A carriage floats along a ceramic beam on nine round air pads; design the pad. It must carry 350 N on a film of 0.01 mm with air at 5.5 bar, survive brief peaks, and not hum. Air arrives by an M5 fitting for 4 mm tube, which has to enter from the side, because the wall behind the pad is only 24 mm from the beam. It is metered by a pressed-in jewel, 2.02 mm in diameter and 3 mm long, with a 0.15 mm bore. An 8 mm ball in the end of an adjustable stud pushes on the middle of the back, and the pad must align itself on it. The guide runs dry. 540 pads a year.

At 60 mm diameter the face has 2827 mm², so 350 N needs a mean pressure of only 0.12 MPa out of 0.55. The pressure falls to nothing at the rim, so the mean can't reach 0.55: the pad touches down at 970 N, a mean of 0.34 MPa. That leaves a reserve for peaks, up to 2.8 times the load.

Air spreads from the central jewel through a cross of V grooves to a ring of 36 mm diameter. The grooves are only 0.06 mm deep. With the shallow recess over the jewel they hold about 0.84 mm³, against 28 mm³ in the film, or 3 %, too little stored air to start air hammer. The jewel ends level with their floor, so it leaves no deeper pocket.

The body is 16 mm thick. The M5 port enters the rim 6.5 mm above the face, and 3.4 mm of metal remains between its bore and the tip of the 90° ball seat in the back.

6061 is light and turns well. The pad is turned, drilled and scribed, then hard-anodised for wear, and lapped last, because the coating would spoil a finished face. The jewel's hole and the port are plugged in the bath, because the coating would narrow them.

CAD program (CadQuery, mm):

```python
"""Air pad 60."""

import math
import cadquery as cq

PAD_BEVEL = 4
PAD_LEAD = 0.3
PORT_Z = 6.5
PORT_SPOT = 1
JEWEL_D = 2
JEWEL_L = 3
JEWEL_FEED = 1.8
SEAT_DEPTH = 4
X_TOP_PAD, X_PAD, Y_PAD, Z_PAD, Z_PAIR_PAD = 90, 80, 60, 40, 30  # diameters of all the machine's pads; at 5.5 bar they carry 720, 580, 350, 160 and 90 N on a film of 0.01, and touch down at 2260, 1610, 970, 430 and 240 N
PAD_T = {X_TOP_PAD: 22, X_PAD: 16, Y_PAD: 16, Z_PAD: 16, Z_PAIR_PAD: 16}  # the 90 mm pads, on another axis, bear the most and must stay flat under it
PAD_GROOVE_DEPTH = {X_TOP_PAD: 0.12, X_PAD: 0.06, Y_PAD: 0.06, Z_PAD: 0.06, Z_PAIR_PAD: 0.06}  # scribed 90 degree grooves: they hold 2 to 7% of the film's volume, too little for air hammer
PAD_RING = 0.6  # the ring groove, as a share of the pad's diameter
DRILL_POINT = math.tan(math.radians(20))  # 140 degrees

d = Y_PAD
r, t, ring, v = d / 2, PAD_T[d], d / 2 * PAD_RING, PAD_GROOVE_DEPTH[d]

pad = (
    cq.Workplane("XZ")
    .polyline([(0, 0), (ring - v, 0), (ring, v), (ring + v, 0), (r - PAD_LEAD, 0), (r, PAD_LEAD), (r, t - PAD_BEVEL), (r - 2 * PAD_BEVEL, t), (SEAT_DEPTH, t), (0, t - SEAT_DEPTH)])
    .close()
    .revolve(360, (0, 0, 0), (0, 1, 0))
)

groove = (
    cq.Workplane("YZ")
    .polyline([(-2 * v, -v), (2 * v, -v), (0, v)])
    .close()
    .extrude(ring + v, both=True)
)
for angle in (45, 135):
    pad = pad.cut(groove.rotate((0, 0, 0), (0, 0, 1), angle))

# The air port: spot face, thread and a blind hole that ends in the drill's point
port = (
    cq.Workplane("XZ", origin=(0, 0, PORT_Z))
    .polyline([
        (r + 1, 0),
        (r + 1, 9 / 2),
        (r - PORT_SPOT, 9 / 2),
        (r - PORT_SPOT, 5 / 2),
        (r - PORT_SPOT - 6, 5 / 2),
        (r - PORT_SPOT - 6, 4.2 / 2),
        (-1, 4.2 / 2),
        (-1 - 4.2 / 2 * DRILL_POINT, 0),
    ])
    .close()
    .revolve(360, (0, 0, 0), (1, 0, 0))
)
feed = cq.Workplane("XY").circle(JEWEL_FEED / 2).extrude(PORT_Z)
jewel = cq.Workplane("XY").circle(JEWEL_D / 2).extrude(v + JEWEL_L)

result = pad.cut(port).cut(feed).cut(jewel)
```
